Each outer battery on a hexacopter's deck needs a non-slip bed. The deck's left half repeats the right half, turned by 180°.

Sizes are for the right side, from that battery's middle, x outward:
- The battery measures 50 × 130 mm and presses with up to 217 N, straps included.
- Lead windows, 18 × 28 mm, lie at x = -3, y = ±28.5 mm.
- Nuts 7 mm across flats and 2 mm high stand at x = -30.5, y = ±30 mm.
- Screw heads 5.7 mm wide and 1.65 mm high stand at x = 28, y = 0 and ±15.5 mm, and at x = -3.1, y = ±69.3 mm. A key must reach them with the bed in place.
- Free width runs from x = -32 to 29.5 mm. Towards the ends the deck's edge curves in, to x = 29 at y = ±63.7 mm and x = 25.4 at y = ±73 mm.
- Outdoor use; 1,000 a year.

A key must reach five screw heads, so the bed is cut away round them instead of covering them. Each gets a 7 mm wide notch that is open to the pad's edge. The two at the ends are short slots that run out through the edge. Two 8.6 mm notches clear the nuts.

The material is firm self-adhesive EVA foam, 5 mm thick. Over the battery's area less the windows, 217 N gives 40 kPa, against 150 kPa for a quarter's squeeze. At half thickness the foam still stands above every nut and head.

One steel-rule die cuts everything, so the many notches add no work. The outline is 58 × 146 mm, larger than the battery and inside the free width. Left whole, its two outer corners would hang about 3 mm over the deck's edge, with their adhesive bare. So each is cut off straight from x = 29, y = ±62 mm to x = 24.5, y = ±73 mm, which stays about 0.6 mm inside the edge and clear of the battery. The pattern is the same fore and aft, so a half turn makes a right pad a left one and one die does for both.

The part in CadQuery (millimetres):

```python
"""Side pad. The right pad, about its own middle; turned half round it is the left one."""

from math import cos, radians, sin
import cadquery as cq

ARM_ANGLES = range(0, 360, 60)
HUB_R = 125
WINDOW_R = 3
SIDE_WINDOW = (18, 28)
SIDE_WINDOW_X = 58
SIDE_WINDOW_Y = 28.5
BOLT_ROW_PITCH = 30
BOLT_PITCH = 15.5
SADDLE_L = 42
PAD_W = 58
PAD_L = 146
PAD_T = 5  # firm EVA, 150 kPa at a quarter's squeeze; at half its thickness it still stands above every head and nut in its notches
PAD_PITCH = 61
PAD_CORNER_R = 1
PAD_CORNER_CUT = (4.5, 11)  # off both outer corners, to stay inside the deck's curved edge
HEAD_NOTCH_D = 7
NUT_NOTCH_D = 8.6
LOOP_SPAN = 60
ROOT_R = HUB_R - SADDLE_L / 2
BOLT_SPOTS = [(x * BOLT_ROW_PITCH / 2, y * BOLT_PITCH) for x in (-1, 1) for y in (-1, 0, 1)]
INNER_ROW = [spot for spot in BOLT_SPOTS if spot[0] < 0]


def turned(x, y, angle):
    """A point of the arm along +x, carried round the hub."""
    a = radians(angle)
    return (x * cos(a) - y * sin(a), x * sin(a) + y * cos(a))


def root_spot(angle, spot):
    return turned(ROOT_R + spot[0], spot[1], angle)


corner_x, corner_y = root_spot(ARM_ANGLES.step, INNER_ROW[0])
end_x, side_y = PAD_W / 2 - PAD_CORNER_CUT[0], PAD_L / 2 - PAD_CORNER_CUT[1]

windows = (
    cq.Workplane("XY")
    .pushPoints([(SIDE_WINDOW_X - PAD_PITCH, y) for y in (-SIDE_WINDOW_Y, SIDE_WINDOW_Y)])
    .rect(*SIDE_WINDOW)
    .extrude(PAD_T)
    .edges("|Z")
    .fillet(WINDOW_R)
)

pad = (
    cq.Workplane("XY")
    .polyline([
        (-PAD_W / 2, -PAD_L / 2),
        (end_x, -PAD_L / 2),
        (PAD_W / 2, -side_y),
        (PAD_W / 2, side_y),
        (end_x, PAD_L / 2),
        (-PAD_W / 2, PAD_L / 2),
    ])
    .close()
    .extrude(PAD_T)
    .edges("|Z")
    .fillet(PAD_CORNER_R)
    .cut(windows)
    .pushPoints([(-PAD_PITCH / 2, y) for y in (-LOOP_SPAN / 2, LOOP_SPAN / 2)])
    .circle(NUT_NOTCH_D / 2)
    .cutBlind(PAD_T)
    # Notches round the heads of five screws
    .pushPoints([(ROOT_R + x - PAD_PITCH, y) for x, y in INNER_ROW])
    .circle(HEAD_NOTCH_D / 2)
    .cutBlind(PAD_T)
    .pushPoints([(corner_x - PAD_PITCH, y) for y in (-PAD_L / 2, PAD_L / 2)])
    .slot2D(PAD_L - 2 * corner_y + HEAD_NOTCH_D, HEAD_NOTCH_D, 90)
    .cutBlind(PAD_T)
)

result = pad
```
